Sealed, curved panes make up the body of an outdoor lantern, and each needs a bar along its lower edge. There are six to a lantern, so 12,000 a year.

Work from the lantern's axis and the top face of the ring on which the body stands. The ring turns up in a rim along each side. The rim starts 65 mm from the axis and leans outward at 62° to the floor, 4.5 mm wide; the bar stands inside it. At each end the bar meets the edge of an upright, 5 mm deep through the glass. The uprights are about 59 mm apart at the bar's foot, and each leans out by 15° in the plane of the glass.

The pane's edge is 2 mm thick. Allow 0.7 mm of packing behind it, 1 mm below it and at least 1 mm for sealant outside. Wind presses this edge with about 10 N.

The lower edge of the pane is straight, so a straight length of brass channel does the job: 5 x 5 mm with 0.5 mm walls, lips upward along the glass. It matches the uprights' depth. It leaves 4 mm for glass, packing and sealant, and covers 3.5 mm of the pane.

The wall is thick enough. Ten newtons at the tip of a 4.5 mm lip, spread over 60 mm of length, give about 18 MPa.

Both ends are mitre-sawn about 15° off square, with a slight tilt through the glass, so that they lie flat against the uprights. The bar is therefore about 59 mm long at its back and 62 mm at the lips. Plane cuts are all the saw has to make, and the outer lip lies flat along the ring's rim.

The part in CadQuery (millimetres):

```python
"""Body bottom rail, in its own axes: x along the bar, y inward through the glass, z up along the lips.

The origin is the middle of the bar's outer lower edge, which stands 65 mm from the lantern's axis, just above the ring's top face.
Heights in the code count from the lantern's foot; the ring's top face is at 89.75.
"""

from math import asin, cos, degrees, pi, radians, sin

import cadquery as cq

SIDES = 6
COS = cos(pi / SIDES)
HEAVY = 3.04
SEAM = 0.05
NECK_Z = 84
RING_T = 1.21
GASKET_FITTED = 1.5
FLOOR_Z = NECK_Z + HEAVY
RING_Z = FLOOR_Z + GASKET_FITTED


class Tier:
    def __init__(self, r, z, radius, skew, foot):
        self.r, self.z, self.radius, self.skew, self.foot = r, z, radius, skew, foot


BODY = Tier(-232.5, 278, 355, 29, RING_Z + RING_T + SEAM)
CHANNEL, CHANNEL_WALL = 5, 0.5
NOSE_A = 130


def turn(axis, angle):
    return cq.Location((0, 0, 0), axis, angle)


def rib(tier, lean):
    """Where two frames meet, for the pane that faces -y: the pane's section plane (x across, y outward)."""
    r, z = tier.r + tier.radius * cos(lean), tier.z + tier.radius * sin(lean)
    return cq.Plane((0, -r * COS, z), (1, 0, 0), (0, -sin(lean) * COS, -cos(lean)))


def rail_lean(tier):
    """The lean at which the bar just clears the ring's top face."""
    return max(asin((tier.foot - tier.z) / (tier.radius + d)) for d in (0, 0.9 * CHANNEL))


def stile_section(tier):
    """The channel's plane on a stile that is curved about z."""
    skew = radians(tier.skew)
    return cq.Plane((tier.radius, 0, SEAM / 2), (-sin(skew), 0, cos(skew)), (0, 1, 0))


def corner(tier, lean):
    """The right-hand rib's plane, about the arc's centre, with x at that lean and z toward the pane."""
    return (
        turn((0, 0, 1), 180 / SIDES - 90)
        * cq.Location((tier.r, 0, tier.z))
        * turn((1, 0, 0), 90)
        * turn((0, 0, 1), degrees(lean))
    )


def rail_place(tier):
    """x across the pane, y through the glass, z along the lips."""
    return cq.Location(rib(tier, rail_lean(tier))) * cq.Location((0, CHANNEL, 0)) * turn((1, 0, 0), 180)


def rail_end(tier):
    """The plane of the right-hand stile's lips, in the rail's coordinates."""
    lips = cq.Plane(
        rail_place(tier).inverse * corner(tier, rail_lean(tier)) * cq.Location(stile_section(tier))
    )
    return cq.Plane(lips.toWorldCoords((CHANNEL + SEAM, 0, 0)), normal=lips.xDir)


def make_rail(tier):
    inner = CHANNEL - CHANNEL_WALL
    within = cq.Workplane(rail_end(tier)).rect(4 * NOSE_A, 4 * NOSE_A).extrude(2 * NOSE_A)
    return (
        cq.Workplane("YZ")
        .polyline([
            (0, 0),
            (CHANNEL, 0),
            (CHANNEL, CHANNEL),
            (inner, CHANNEL),
            (inner, CHANNEL_WALL),
            (CHANNEL_WALL, CHANNEL_WALL),
            (CHANNEL_WALL, CHANNEL),
            (0, CHANNEL),
        ])
        .close()
        .extrude(NOSE_A)
        .intersect(within)
        .mirror("YZ", union=True)
    )


body_bottom = make_rail(BODY)

result = body_bottom
```
